Trays of small parts are fixed to this surface under two dispensing nozzles. Positions are from its centre.

- Fixtures bolt to M6 holes on a 25 mm grid, wanted over at least 500 x 500 mm.
- Trays measure up to 500 x 450 mm and weigh up to 10 kg.
- It rests on a 1.5 mm sheet housing over three bearers, 30 mm wide and 540 long, at y −225, 0 and 225. Each bearer has M4 threads at x −250, 0 and 250.
- Two 6 mm dowels stand 6.5 mm above the sheet, at x ±200, y 0.
- The lowest nozzle tip is 9 mm above the sheet and must not touch.
- It comes off for service of the axes below, and must return to its place.
- Cured adhesive is scraped and wiped off. The hall is at 15 to 35 °C.
- Yearly need: 25.

The nozzle leaves 9 mm above the sheet. An 8 mm plate keeps 1 mm of air and still gives M6 screws 8 mm of thread.

It is 6061, faced on both sides, and drilled, tapped and reamed. Hard anodising, 30 µm thick, stands up to scraping. Half of it grows outward, which would close a 6.02 mm hole to 5.99 mm, and the m6 dowels measure at least 6.004 mm. So the dowels' hole and slot are masked and stay bare. The M6 threads lose 0.06 mm of pitch diameter, and are cut with taps 0.1 mm oversize. The plate is 600 mm square, with 23 x 23 grid places. Nine of them take the plate's own M4 screws, sunk 4.5 mm so that trays lie flat, and two take the dowels. That leaves 518 threads.

One dowel fits a 6.02 mm hole. The other fits a slot 7 mm long, which only stops the plate from turning, so a difference in warmth between plate and bearer can't jam it.

Sag is small. If all 98 N bore on a line midway between two bearers, the plate would sink 98 x 225³ / (48 x 69,000 x 25,600) = 0.013 mm, with the holes neglected.

The model, in build123d:

```python
"""Work plate. M6 on a 25 mm grid; nine of the places take its own screws, and two its dowels."""

from math import radians, tan
from build123d import *

UP = (0, 0, 1)
BOTH = (-1, 1)
CLEARANCE = {2: 2.4, 3: 3.4, 4: 4.5, 5: 5.5, 6: 6.6, 8: 9}
COUNTERBORE = {3: 6, 4: 7.5, 5: 9.5, 6: 11, 8: 14.5}
DRILL_POINT = 140
PIN_SLIP = {3: 3.02, 6: 6.02}
PLATE = 600
PLATE_T = 8
GRID = 25
GRID_N = 23
BEARER_Y = (-225, 0, 225)
PLATE_BOLTS = [(x, y) for x in (-250, 0, 250) for y in BEARER_Y]
PLATE_PINS, PLATE_SLOT = [(i * 200, 0) for i in BOTH], 7


def at_z(z, spots):
    return [(x, y, z) for x, y in spots]


def facing(spot, way):
    return Plane(origin=spot, z_dir=way).location


def turned(*profile):
    """A solid of revolution about z from (radius, z) corners."""
    points = [(r, 0, z) for k, (r, z) in enumerate(profile) if (r, z) != profile[k - 1]]
    return Solid.revolve(Face(Wire.make_polygon(points)), 360, Axis.Z)


def sink(spots, way, *profile):
    """Cuts one hole at each spot; way points out of the face, and the profile is (diameter, depth)."""
    with Locations(*[facing(spot, way) for spot in spots]):
        add(turned((0, 0), *[(d / 2, -depth) for d, depth in profile], (0, -profile[-1][1])), mode=Mode.SUBTRACT)


def point(d, depth):
    return (d, depth), (0, depth + d / 2 / tan(radians(DRILL_POINT / 2)))


def drilled(spots, way, d, depth, blind=False):
    sink(spots, way, (d, 0), *(point(d, depth) if blind else [(d, depth)]))


def cleared(spots, way, m, depth, sunk=0):
    head = [(COUNTERBORE[m], 0), (COUNTERBORE[m], sunk)] if sunk else []
    sink(spots, way, *head, (CLEARANCE[m], sunk), (CLEARANCE[m], depth))


def grid_holes():
    steps = [GRID * (k - GRID_N // 2) for k in range(GRID_N)]
    return [(x, y) for y in steps for x in steps if (x, y) not in PLATE_BOLTS + PLATE_PINS]


threads = [Wire.make_circle(3, Plane(spot)) for spot in at_z(0, grid_holes())]
with BuildPart() as plate:
    with BuildSketch(mode=Mode.PRIVATE) as blank:
        RectangleRounded(PLATE, PLATE, 6)
    extrude(Face(blank.wire(), threads), amount=PLATE_T, dir=UP)
    cleared(at_z(PLATE_T, PLATE_BOLTS), UP, 4, PLATE_T, 4.5)
    drilled(at_z(PLATE_T, PLATE_PINS[:1]), UP, PIN_SLIP[6], PLATE_T)  # reamed
    with BuildSketch(), Locations(PLATE_PINS[1]):  # the second dowel only keeps it from turning
        SlotOverall(PLATE_SLOT, PIN_SLIP[6])
    extrude(amount=PLATE_T, mode=Mode.SUBTRACT)

result = plate.part
```
